This fitting joins both swept wings of a 65 kg aircraft to each other and to the fuselage. One a year.

Datum: centreline, deck top, x aft from the front feet. It stands on four M5 threads at x 0 and 235.6, y ±97. The main spars, 15 thick and 44 high, start at y ±18. Their front faces meet the centreline at x -25 and sweep back 19 degrees; mid-height is 37. Each has 12 mm holes at 20 and 66 from its end, and a fork for an 8 mm dowel at 4. The rear spars, 6 thick, start at y ±20. Their front faces meet the centreline at x 212 and sweep back 17 degrees; mid-height is 35, with an M6 bolt at 40 from the end.

At 4 g each main spar brings 1.56 kN m. Wings must hang unaided while they are bolted. A parachute eye, M10 x 17, goes on top at x 200, y 0, and pulls about 7 kN in any direction. The cover comes down to about 60 above the deck at y ±122.

Each main spar's moment reaches the fitting as a couple of 34 kN between bolts 46 apart. I want that in one solid piece, so it is milled from 60 mm plate of 7075-T6.

The front arms are 16 thick. At the inner bolt the section modulus is about 8,600 mm³, which gives some 180 MPa, well under half of yield. The rear arms, with one M6 bolt each, are 12.

Because the spars sweep, their moments do not cancel at the centreline: 2 x 1.56 x sin 19° leaves about 1 kN m in pitch. A keel 16 to 22 wide joins front and rear arms and takes it, at roughly 105 MPa. The eye's thread sits at its wide end, with 6 mm of metal on either side.

Six pressed dowels let the wings hang: one a side for the fork, and one under each spar as a ledge. The front arms' upper ends are chamfered 5 to clear the cover. Long M5 bolts pass the full height to the feet.

CAD program (build123d, mm):

```python
"""Wing mount. Two swept arms for the spar stubs of both wings, and a keel between them for the pitching moment that the sweep gives.

Drawn in aircraft axes, x aft and z up from the nose tip: the brief's datum lies at x 964.8, y 0, z 70."""

import math
from bisect import bisect
from build123d import *

LEFT, RIGHT = -1, 1
UPPER, LOWER = 1, -1
BOND = 0.15
DECK_TOP = 70
WING_SHEET, TAIL_SHEET = 0.6, 0.8
WING_FOIL = [(0, 0, 0), (0.005, 0.125, -0.075), (0.02, 0.27, -0.125), (0.05, 0.43, -0.16), (0.1, 0.59, -0.175), (0.2, 0.77, -0.165),
             (0.3, 0.85, -0.145), (0.4, 0.86, -0.125), (0.5, 0.82, -0.105), (0.6, 0.73, -0.085), (0.7, 0.59, -0.065), (0.8, 0.42, -0.045)]
TAIL_FOIL = [(0, 0, 0), (0.005, 0.1, -0.1), (0.02, 0.21, -0.21), (0.05, 0.32, -0.32), (0.1, 0.42, -0.42), (0.2, 0.49, -0.47),
             (0.3, 0.52, -0.435), (0.4, 0.51, -0.4), (0.5, 0.47, -0.365), (0.6, 0.4, -0.33), (0.7, 0.31, -0.295), (0.8, 0.21, -0.26)]
HALF_SPAN, WING_CHORDS, WING_THICKNESS = 3536, (477, 239), (48, 19)
WING_APEX, WING_SWEEP, WING_WASHOUT, WING_DROP = (828, 0, 91), 19.9, (0.5, 2.5), 10
FLAP_EDGES, FLAP_GAP = (430, 1190, 1950, 2710, 3470), 4
FLAP_SERVOS = (760, 1520, 2280, 2830)
FLAP_DROOP = {LEFT: (12, 2, 0, 0), RIGHT: (3, -6, 0, 0)}
SPAR_STUB, SPAR_LAP, REAR_SPAR_JOINT = 18, (2170, 2300), 2130
MAIN_SPAR_T = 15
REAR_SPAR_T = 6
MAIN_BOLTS = (20, 66)
FITTED_D = 12
REAR_BOLT = 40
REAR_SLOT = (11, 6.6)
DOWEL_D = 8
FORK_DOWEL = 4
LEDGE_DOWELS = (90, 66)
TAIL_SPAN, TAIL_CHORDS, TAIL_THICKNESS = 760, (345, 168), (36, 18)
TAIL_ROOT, TAIL_SWEEP, TAIL_DIHEDRAL, TAIL_INCIDENCE = (2880, 78, 84), 16.2, 35, 4.5
RUDDER_EDGES = (2, 352, 703)
RUDDER_GAP = 3
RUDDER_SERVOS = (205, 425)
RUDDER_DROOP = {LEFT: 8, RIGHT: 0}
EDGE_T = 1.6  # trailing edge
HINGE_DEPTH = 4
FLAP_HINGES, RUDDER_HINGES = (0.06, 0.28, 0.5, 0.72, 0.94), (0.07, 0.55, 0.93)  # shares of their length
FLAP_NOSE = 2.3
SPAR_SETBACK = 3
HORN_T = 4
HORN_BALL = (4, -31)
SERVO_L = 41
SERVO_NOSE = 10
SERVO_MID = SERVO_L / 2 - SERVO_NOSE
ARM_LENGTH = 24
ARM_TOP = 7
BALL_RISE = 5
ROD_LENGTH = 85
HATCH_CENTRE = (SERVO_MID, -22)
HATCH_FRAME_T = 3
HATCH_SEAT = TAIL_SHEET
SHAFT_HEIGHT = 9.9
BEARER_Y = 92
BEARER_T = 10
RISER_EYE_X = 1165


def blend(rows, at, scale=math.sqrt):
    """The row at this place, on curves that pass through the given rows and never overshoot them."""
    keys, at = [scale(r[0]) for r in rows], scale(at)
    k = min(max(bisect(keys, at) - 1, 0), len(rows) - 2)

    def rate(j):
        return [(b - a) / (keys[j + 1] - keys[j]) for a, b in zip(rows[j], rows[j + 1])]

    def slope(j):
        if j in (0, len(rows) - 1):
            return rate(min(j, len(rows) - 2))
        return [2 * p * q / (p + q) if p * q > 0 else 0 for p, q in zip(rate(j - 1), rate(j))]

    h = keys[k + 1] - keys[k]
    t = (at - keys[k]) / h
    return [(1 + 2 * t) * (1 - t) ** 2 * a + t * (1 - t) ** 2 * h * p + t * t * (3 - 2 * t) * b + t * t * (t - 1) * h * q
            for a, b, p, q in zip(rows[k], rows[k + 1], slope(k), slope(k + 1))][1:]


def solve(error, low, high):
    """Where error changes its sign."""
    rising = error(high) > 0
    for _ in range(36):
        middle = (low + high) / 2
        low, high = (low, middle) if (error(middle) > 0) == rising else (middle, high)
    return (low + high) / 2


def steps(a, b, count):
    return [a + (b - a) * k / count for k in range(count + 1)]


def flip(v):
    return Vector(v.X, -v.Y, v.Z)


def on_side(place, side, flat=False):
    """A right-hand place carried to that side. A flat piece is turned over for it."""
    if side == RIGHT:
        return place
    p = Plane(place)
    return Plane(flip(p.origin), x_dir=flip(p.x_dir), z_dir=flip(p.z_dir) * (-1 if flat else 1)).location


def pair(place, flat=False):
    return [on_side(place, side, flat) for side in (LEFT, RIGHT)]


def spot(place, *local):
    return (place * Pos(*local)).position


def axis_of(place, *local):
    return spot(place, *local) - place.position


def closed(*edges):
    """A wire through these edges, with straight lines across the gaps between them."""
    out = []
    for a, b in zip(edges, edges[1:] + edges[:1]):
        out.append(a)
        if (a @ 1 - b @ 0).length > 1e-5:
            out.append(Edge.make_line(a @ 1, b @ 0))
    return Wire(out)


def curve(points):
    return Edge.make_spline([Vector(p) for p in points], parameters=list(range(len(points))))


def rounded(points, radii):
    """A polygon whose corners have these radii."""
    face = Face(Wire.make_polygon([Vector(*p) for p in points]))
    for p, r in zip(points, radii if isinstance(radii, (list, tuple)) else [radii] * len(points)):
        if r:
            face = face.fillet_2d(r, [min(face.vertices(), key=lambda v: math.dist((v.X, v.Y), p))])
    return face


class Panel:
    """A right wing or tail panel, in its own axes: x aft from the root's leading edge, y along the span."""

    def __init__(self, place, skin, span, chords, thickness, foil, sweep, hinge, spar, washout=(0, 0), drop=0, parting=0):
        self.place, self.skin, self.span, self.chords, self.thickness, self.foil = place, skin, span, chords, thickness, foil
        self.sweep, self.hinge, self.spar, self.washout, self.drop = math.tan(math.radians(sweep)), hinge, spar, washout, drop
        aft = Vector(1, 0, math.tan(math.radians(parting)))
        self.mould = Plane((0, 0, 0), x_dir=aft, z_dir=aft.cross(self.nose(span)))
        self.hinge_way = (self.hinge_at(span) - self.hinge_at(0)).normalized()

    def mix(self, ends, y):
        return ends[0] + (ends[1] - ends[0]) * y / self.span

    def nose(self, y):
        return Vector(y * self.sweep, y, -self.drop * y / self.span)

    def chord_at(self, share, y):
        rise = self.mix([c * math.tan(math.radians(a)) for c, a in zip(self.chords, self.washout)], y)
        return self.nose(y) + Vector(self.skin + share * (self.mix(self.chords, y) - self.skin), 0, share * rise)

    def inside(self, share, y, face):
        ordinate = blend(self.foil, share, math.sqrt if share < 0.2 else float)[face == LOWER]
        return self.chord_at(share, y) + Vector(0, 0, ordinate * (self.mix(self.thickness, y) - 2 * self.skin))

    def point(self, share, y, face, out=0):
        """A point so far out from the inner face of a skin."""
        if share == 0:
            return self.inside(0, y, face) - self.mould.x_dir * out
        run = (self.inside(share * 1.001, y, face) - self.inside(share * 0.999, y, face)).normalized()
        return self.inside(share, y, face) + Vector(-run.Z, 0, run.X) * (face * out)

    def share_at(self, x, y):
        return (x - y * self.sweep - self.skin) / (self.mix(self.chords, y) - self.skin)

    def height(self, x, y, face, out=0):
        return self.inside(self.share_at(x, y), y, face).Z + face * out

    def flank(self, y, face, out=0, start=0, end=None):
        return [self.point(s * s, y, face, out) for s in steps(math.sqrt(start), math.sqrt(end or self.hinge), 18)]

    def core(self, y, out, start, end):
        return closed(curve(self.flank(y, UPPER, out, start, end)), curve(self.flank(y, LOWER, out, start, end)[::-1]))

    def hinge_at(self, y):
        return self.inside(self.hinge, y, UPPER) + Vector(0, 0, self.skin - HINGE_DEPTH)

    def line(self, share, y0, y1, aft=0):
        """The place and the length of an upright web along a share of the chord, so far aft of it."""
        a, b = (Vector(self.chord_at(share, y).X, y, 0) for y in (y0, y1))
        way = (b - a).normalized()
        normal = way.cross(Vector(0, 0, 1))
        return Plane(a + normal * aft, x_dir=way, z_dir=normal).location, (b - a).length

    def room(self, points, bond=BOND):
        """The lowest and the highest level that fit between the skins over these points of the plan."""
        return (max(self.height(p.X, p.Y, LOWER, -bond) for p in points), min(self.height(p.X, p.Y, UPPER, -bond) for p in points))

    def on_floor(self, x, y, out=0):
        """A place on the lower skin, square to the hinge line."""
        at = lambda u, v: Vector(u, v, self.height(u, v, LOWER, out))
        up = (at(x + 20, y) - at(x - 20, y)).cross(at(x + 7, y + 20) - at(x - 7, y - 20)).normalized()
        return Plane(at(x, y), x_dir=self.hinge_way.cross(up), z_dir=up).location


TAIL_AXES = Pos(*TAIL_ROOT) * Rot(TAIL_DIHEDRAL, 0, 0)
WING = Panel(Pos(*WING_APEX), WING_SHEET, HALF_SPAN, WING_CHORDS, WING_THICKNESS, WING_FOIL, WING_SWEEP, 0.75, 0.25, WING_WASHOUT, WING_DROP, 3.3)
TAIL = Panel(TAIL_AXES * Rot(0, -TAIL_INCIDENCE, 0), TAIL_SHEET, TAIL_SPAN, TAIL_CHORDS, TAIL_THICKNESS, TAIL_FOIL, TAIL_SWEEP, 0.7, 0.16)


class Web:
    """A spar: a flat web that stands between the skins."""

    def __init__(self, panel, share, y0, y1, thickness, aft=0):
        self.panel, self.thickness = panel, thickness
        self.local, self.length = panel.line(share, y0, y1, aft)
        self.place = panel.place * self.local

    def room(self, s):
        return self.panel.room([spot(self.local, s, 0, k * self.thickness / 2) for k in (-1, 1)])

    def middle(self, s):
        return s, sum(self.room(s)) / 2

    def face_x(self, y, aft):
        a, way = spot(self.local, 0, 0, aft * self.thickness / 2), axis_of(self.local, 1, 0, 0)
        return a.X + way.X * (y - a.Y) / way.Y

    def outline(self):
        (a, b), (c, d) = self.room(0), self.room(self.length)
        return [(0, a), (self.length, c), (self.length, d), (0, b)]

    def hinge_holes(self):
        holes = [spot(self.local.inverse(), *self.panel.hinge_at(y)) for s in SURFACES if s.panel is self.panel and s.side == RIGHT for y in s.hinges]
        return [(p.X, p.Y) for p in holes if 0 < p.X < self.length]


REAR_AFT = -SPAR_SETBACK - REAR_SPAR_T / 2
MAIN_SPAR = Web(WING, WING.spar, SPAR_STUB, SPAR_LAP[1], MAIN_SPAR_T)
REAR_SPAR = Web(WING, WING.hinge, SPAR_STUB, REAR_SPAR_JOINT, REAR_SPAR_T, REAR_AFT)


def linkage(servo, ball, low, high, arm=ARM_LENGTH, rod=ROD_LENGTH):
    """Places of a servo's arm and of the rod from it to a ball."""
    tip = lambda turn: spot(servo * Rot(0, 0, turn), arm, 0, ARM_TOP + BALL_RISE)
    turn = solve(lambda a: (ball - tip(a)).length - rod, low, high)
    way, shaft = (ball - tip(turn)).normalized(), axis_of(servo, 0, 0, 1)
    return servo * Rot(0, 0, turn), Plane(tip(turn), x_dir=way, z_dir=shaft - way * shaft.dot(way)).location


class Surface:
    """A flap or ruddervator with its hinges, horn, link and servo."""

    def __init__(self, name, panel, side, y0, y1, servo_y, droop=0):
        self.name, self.panel, self.side, self.y0, self.y1, self.droop = name, panel, side, y0, y1, droop
        self.hinges = [y0 + (y1 - y0) * share for share in (FLAP_HINGES if panel is WING else RUDDER_HINGES)]
        way, middle = panel.hinge_way, (y0 + y1) / 2
        aft = self.trailing(middle) - panel.hinge_at(middle)
        aft -= way * aft.dot(way)
        level = Plane(panel.hinge_at(y0), x_dir=aft, z_dir=aft.cross(way)).location
        self.neutral = level * Rot(0, math.degrees(math.asin(HINGE_DEPTH / aft.length)), 0)
        self.local = self.neutral * Rot(0, droop, 0)
        self.horn_y = self.run(servo_y)
        ball = (HORN_BALL[0], self.horn_y + HORN_T / 2 + BALL_RISE, HORN_BALL[1])
        forward = Vector(-way.Y, way.X, 0)

        def hatch(ahead):
            p = spot(self.neutral, HORN_BALL[0], self.horn_y, HORN_BALL[1]) + forward * ahead
            return panel.on_floor(p.X, p.Y, HATCH_SEAT)

        reach = lambda ahead: (spot(hatch(ahead), 0, HORN_T / 2 + BALL_RISE, SHAFT_HEIGHT - ARM_LENGTH) - spot(self.neutral, *ball)).length
        self.hatch = hatch(solve(lambda ahead: reach(ahead) - ROD_LENGTH, 60, 100))
        self.servo = self.hatch * Pos(0, HORN_T / 2 - ARM_TOP, SHAFT_HEIGHT) * Rot(-90, 0, 0)
        self.arm, self.rod = linkage(self.servo, spot(self.local, *ball), 50, 130)
        self.horn = self.local * Pos(0, self.horn_y, 0) * Rot(90, 0, 0)
        self.studs = [self.arm * Pos(ARM_LENGTH, 0, ARM_TOP), self.local * Pos(*ball) * Rot(-90, 0, 0) * Pos(0, 0, -BALL_RISE)]
        self.frame = self.hatch * Pos(*HATCH_CENTRE, HATCH_SEAT + BOND + HATCH_FRAME_T / 2)
        self.knuckles = [Plane(panel.hinge_at(y), x_dir=forward, z_dir=forward.cross(way)).location for y in self.hinges]
        self.pivots = [self.local * Pos(0, self.run(y), 0) for y in self.hinges]

    def trailing(self, y):
        return self.panel.chord_at(1, y) + Vector(0, 0, EDGE_T / 2)

    def run(self, y):
        return (self.panel.hinge_at(y) - self.panel.hinge_at(self.y0)).length

    def own(self, point):
        return spot(self.neutral.inverse(), *point)

    def plan(self):
        """Corners of the top face: the nose inboard, the trailing edge inboard and outboard, the nose outboard."""
        ends = []
        for y in (self.y0, self.y1):
            a, b = self.own(self.panel.hinge_at(y)), self.own(self.trailing(y))
            ends.append([(FLAP_NOSE, a.Y + (b.Y - a.Y) * FLAP_NOSE / b.X), (b.X, b.Y)])
        return ends[0] + ends[1][::-1]

    def underside(self):
        a, b = (Vector(*p, HINGE_DEPTH - EDGE_T) for p in self.plan()[1:3])
        c = self.own(self.panel.point(self.panel.hinge, (self.y0 + self.y1) / 2, LOWER, self.panel.skin))
        return Plane(a, z_dir=(c - a).cross(b - a))

    def at(self, local, flat=False):
        return on_side(self.panel.place * local, self.side, flat)


SIDES = {LEFT: "Left", RIGHT: "Right"}
FLAPS = [Surface(f"{SIDES[side]} flap {word}", WING, side, FLAP_EDGES[k] + FLAP_GAP / 2, FLAP_EDGES[k + 1] - FLAP_GAP / 2, FLAP_SERVOS[k], FLAP_DROOP[side][k])
         for side in SIDES for k, word in enumerate(("one", "two", "three", "four"))]
RUDDERS = [Surface(f"{SIDES[side]} {word} ruddervator", TAIL, side, RUDDER_EDGES[k] + RUDDER_GAP / 2, RUDDER_EDGES[k + 1] - RUDDER_GAP / 2, RUDDER_SERVOS[k],
                   RUDDER_DROOP[side])
           for side in SIDES for k, word in enumerate(("inner", "outer"))]
SURFACES = FLAPS + RUDDERS
HEAD = (Align.CENTER, Align.CENTER, Align.MAX)
MOUNT_H, MOUNT_CHAMFER, KEEL_HALF = 60, 5, (8, 11)
MOUNT_ARMS = {MAIN_SPAR: (16, 122), REAR_SPAR: (12, 106)}  # wall and half span


def arm_face(web, y, share=0):
    """The station of an arm's face against its spar, or so far through its wall."""
    return WING_APEX[0] + web.face_x(abs(y), -1) - share * MOUNT_ARMS[web][0] / axis_of(web.local, 1, 0, 0).Y


def mount_plan():
    (_, main), (_, rear) = MOUNT_ARMS.values()
    corners = [(MAIN_SPAR, main, 1, 3), (MAIN_SPAR, main, 0, 3), (MAIN_SPAR, KEEL_HALF[0], 0, 9.5), (REAR_SPAR, KEEL_HALF[1], 1, 9.5),
               (REAR_SPAR, rear, 1, 3), (REAR_SPAR, rear, 0, 3)]
    right, radii = [(arm_face(web, y, share), y) for web, y, share, _ in corners], [c[3] for c in corners]
    return rounded([(arm_face(MAIN_SPAR, 0, 1), 0), *right, (arm_face(REAR_SPAR, 0), 0), *[(x, -y) for x, y in right[::-1]]], [30, *radii, 20, *radii[::-1]])


POST_Y = BEARER_Y + BEARER_T / 2
POST_X = [arm_face(web, POST_Y, 0.5) for web in MOUNT_ARMS]
MOUNT_FEET = [(x, side * POST_Y) for x in POST_X for side in SIDES]


def on_arm(web, at):
    """A pair of places on the front face of the arms that carry this spar; z points forward."""
    return pair(web.place * Pos(*at, -web.thickness / 2 - MOUNT_ARMS[web][0]) * Rot(180, 0, 0))


MAIN_BOLT_PLACES = [p for s in MAIN_BOLTS for p in on_arm(MAIN_SPAR, MAIN_SPAR.middle(s))]
REAR_BOLT_PLACES = on_arm(REAR_SPAR, REAR_SPAR.middle(REAR_BOLT))
DOWEL_PLACES = on_arm(MAIN_SPAR, MAIN_SPAR.middle(FORK_DOWEL)) + [p for web, s in zip(MOUNT_ARMS, LEDGE_DOWELS)
                                                                  for p in on_arm(web, (s, web.room(s)[0] - DOWEL_D / 2 - 0.1))]
RISER_EYE, EYE_D, EYE_THREAD = Pos(RISER_EYE_X, 0, DECK_TOP + MOUNT_H), 10, 17


def aft(x, y=0, z=0):
    return Pos(x, y, z) * Rot(0, 90, 0)


with BuildPart() as mount:
    with BuildSketch(Plane.XY.offset(DECK_TOP)):
        add(mount_plan())
        with Locations(*MOUNT_FEET):
            Circle(2.65, mode=Mode.SUBTRACT)
    extrude(amount=MOUNT_H)
    with BuildSketch(Plane.YZ.offset(POST_X[0])):  # the main arms' ends are chamfered under the wing cover
        with Locations(*[(side * MOUNT_ARMS[MAIN_SPAR][1], DECK_TOP + MOUNT_H) for side in SIDES]):
            RegularPolygon(MOUNT_CHAMFER, 4)
    extrude(amount=2 * MOUNT_ARMS[MAIN_SPAR][0], both=True, mode=Mode.SUBTRACT)
    for places, d, depth in ((MAIN_BOLT_PLACES, FITTED_D, 17), (REAR_BOLT_PLACES, REAR_SLOT[1], 13), (DOWEL_PLACES, DOWEL_D - 0.03, 17)):
        with Locations(*places):
            Cylinder(d / 2, 2 * depth, mode=Mode.SUBTRACT)
    with Locations(RISER_EYE):
        Cylinder(EYE_D / 2, EYE_THREAD + 3, align=HEAD, mode=Mode.SUBTRACT)
        Cylinder(8.5 / 2, EYE_THREAD + 7.5, align=HEAD, mode=Mode.SUBTRACT)

result = mount.part
```
